The inner half of a two-piece jack handle goes 43 mm into a 19 mm round socket and has to stand out of it by at least 90 mm. At its outer end it receives the other half, a 14 mm tube that slides in by 31 mm. That tube has a 4 mm peg, 25 mm from its inner end, which stands out 6.3 mm on one side only and must lock the two together by a push and a twist. The user presses with up to 400 N, 74 mm beyond this tube's outer end. For storage it may be 165 mm long at most. It gets wet and is handled with dirty gloves; 50,000 a year.

Stock tube needs only sawing and one milled slot. An outside diameter of 18 mm drops into the 19 mm socket, and a 1.8 mm wall leaves a 14.4 mm bore for the 14 mm tube.

At 145 mm long, it stands 102 mm out of the socket. The bending moment at the socket's mouth is 400 N x (102 + 74) mm = 70 N m. With a section modulus of 338 mm³ that gives 208 MPa, well inside S355.

The lock is an L-shaped slot in one wall, as the peg stands out on one side. It is 4.6 mm wide for the 4 mm peg, runs in until the peg's centre is 6 mm from the end, then turns 4 mm sideways. Its ends are round, as the cutter leaves them. Paint protects the tube.

The part in FreeCAD (millimetres):

```python
"""Large handle tube."""

import math

import FreeCAD as App
import Part
from FreeCAD import Vector

TUBE_L = 145
TUBE_T = 1.8
LARGE_D = 18
SLOT_W = 4.6
SLOT_DEPTH = 6
SLOT_HOOK = 4


def make_ring(bore, outside, thickness):
    return Part.makeCylinder(outside / 2, thickness).cut(
        Part.makeCylinder(bore / 2, thickness)
    )


tube = make_ring(LARGE_D - 2 * TUBE_T, LARGE_D, TUBE_L)

r = SLOT_W / 2
d = r * math.sqrt(0.5)

# J-shaped outline, open past the bottom end of the tube
p1 = Vector(0, -r, -SLOT_DEPTH)
p2 = Vector(0, -r, SLOT_DEPTH)
p3 = Vector(0, 0, SLOT_DEPTH + r)
p4 = Vector(0, SLOT_HOOK, SLOT_DEPTH + r)
p5 = Vector(0, SLOT_HOOK, SLOT_DEPTH - r)
p6 = Vector(0, r, SLOT_DEPTH - r)
p7 = Vector(0, r, -SLOT_DEPTH)

outline = Part.Wire([
    Part.LineSegment(p1, p2).toShape(),
    Part.Arc(p2, Vector(0, -d, SLOT_DEPTH + d), p3).toShape(),
    Part.LineSegment(p3, p4).toShape(),
    Part.Arc(p4, Vector(0, SLOT_HOOK + r, SLOT_DEPTH), p5).toShape(),
    Part.LineSegment(p5, p6).toShape(),
    Part.LineSegment(p6, p7).toShape(),
    Part.LineSegment(p7, p1).toShape(),
])
slot = Part.Face(outline).extrude(Vector(-LARGE_D, 0, 0))

result = tube.cut(slot)
Part.show(result)
```
